The height of a dog's artificial leg is set by loose pieces stacked on the end of its tube, inside a clamp. The fitter adds or removes them by hand.

- Tube: 30 mm outside, 26 mm inside. Its end is chamfered, so the flat ring runs from 26 to 28.8 mm.
- Clamp bore: 30.1 mm, with a flat floor that the top piece presses on.
- A full stack of four raises the leg by 16 mm in equal steps. Any number from none to four must work.
- The pieces must stay centred while the tube is pushed into the bore.
- Load: 430 N along the axis, about twice a second at the trot.
- Damp, with some grit.
- 800 a year, four to a leg.

Four equal steps in 16 mm make each piece 4 mm thick. All four are identical, so the fitter can't stack them in the wrong order.

Each is a 29.4 mm disc, loose enough in the 30.1 mm bore to drop out by hand. Underneath is a 25.4 mm spigot, 1.4 mm tall, that enters the tube. On top is a nest 26 mm wide and 2 mm deep, the same width as the tube's inside, so the next piece sits in it just as the first sits in the tube. The spigot is shorter than the nest, so it never bottoms and the load stays on the outer ring.

That ring has 148 mm², so 430 N gives 2.9 MPa. On the tube's chamfered end it is 3.6 MPa. PA12 carries both, and the pieces are printed flat without tooling.

CAD program (CadQuery, mm):

```python
"""Spacer. A disc that stands on the tube's end, at z = 0, and shuts it; it has a spigot under it, and a nest for the next one's on top."""

import cadquery as cq

LEAD_IN = 0.6
PRINT_PLAY = 0.6  # on a diameter or a width
TUBE_D = 30
TUBE_WALL = 2
SPACER_T = 4
NEST_D, NEST_DEPTH = TUBE_D - 2 * TUBE_WALL, 2  # each spacer's spigot stands in the tube, or in the spacer under it

spigot = (
    cq.Workplane("XY")
    .circle((NEST_D - PRINT_PLAY) / 2)
    .extrude(-(NEST_DEPTH - PRINT_PLAY))
    .faces("<Z")
    .edges()
    .chamfer(LEAD_IN / 2)
)
disc = cq.Workplane("XY").circle((TUBE_D - PRINT_PLAY) / 2).extrude(SPACER_T)
nest = cq.Workplane("XY", origin=(0, 0, SPACER_T)).circle(NEST_D / 2).extrude(-NEST_DEPTH)

result = disc.union(spigot).cut(nest)
```
